When someone hauls on the tether of our inspection ROV, 600 N aft must go into the deck and not into the connector. The tether's grip ends in two 4 mm cords, each knotted below a nylon bush made for a 10 mm hole.

Datum: the deck's underside, x aft from the vehicle's middle, y across.

- Deck: 10 mm plastic, ending at x = 175. Four M5 bolts come through it at (132,±36) and (160,±36).
- Cords: at (234,±21).
- Leads: they turn back below the bracket, and come no nearer than 7 mm to the deck's underside. Their marker sleeves, x = 202 to 211 and |y| up to 45, must be readable from above.

Nothing may stand behind x = 260. Always wet, often salt. 25 pieces a year.

The pull lies in the plane of the deck, so a flat plate bolted underneath carries it without a bend. At 6 mm thick it stays above the leads. I laser-cut it from 6061-T6 and hard anodise it.

It reaches from x = 120, under the deck, to x = 246. A window of 38 × 104 mm shows the marker sleeves, and leaves an 18 mm strap on each side and a 24 mm bar aft with the two eyes in its middle.

The weak place is the window's rear corner, where 13.8 mm of width remains. Taking the aft bar as built in at its straps, 300 N at each eye gives 300 × 40 × 82/122 = 8,100 N mm. On 6 × 13.8²/6 = 190 mm³ that is 42 MPa, far below the alloy's 276 MPa.

The bolt holes are 6 mm for M5. Each bolt takes 150 N.

CAD program (CadQuery, mm):

```python
"""Tether anchor. x and y are as in the brief; z = 0 is the plate's lower face, and its upper face, z = 6, lies against the deck's underside."""

import cadquery as cq

SIDES = (1, -1)  # starboard, port
ANCHOR_OUTLINE = [(120, 46, 6), (180, 70, 20), (225, 70, 25), (246, 30, 20)]
ANCHOR_WINDOW = (203, 0, 38, 104, 8)  # the leads and their marker sleeves lie under it
ANCHOR_THICK, ANCHOR_EYE_D = 6, 10
ANCHOR_EYES = [(234, s * 21) for s in SIDES]
ANCHOR_BOLTS = [(x, s * 36) for x in (132, 160) for s in SIDES]


def rounded(corners, thick):
    """A polygonal plate whose corners (x, y, radius) are rounded."""
    plate = cq.Workplane("XY").polyline([c[:2] for c in corners]).close().extrude(thick)
    for x, y, radius in corners:
        if radius:
            corner = cq.selectors.NearestToPointSelector((x, y, thick / 2))
            plate = plate.edges("|Z").edges(corner).fillet(radius)
    return plate


def both_sides(half):
    """A whole outline from its starboard half, anticlockwise."""
    return [(x, -y, r) for x, y, r in half if y] + half[::-1]


x, y, length, width, radius = ANCHOR_WINDOW
window = (
    cq.Workplane("XY")
    .center(x, y)
    .rect(length, width)
    .extrude(ANCHOR_THICK)
    .edges("|Z")
    .fillet(radius)
)

result = (
    rounded(both_sides(ANCHOR_OUTLINE), ANCHOR_THICK)
    .cut(window)
    .faces(">Z")
    .workplane(origin=(0, 0, 0))
    .pushPoints(ANCHOR_EYES)
    .hole(ANCHOR_EYE_D)
    .faces(">Z")
    .workplane(origin=(0, 0, 0))
    .pushPoints(ANCHOR_BOLTS)
    .hole(6)
)
```
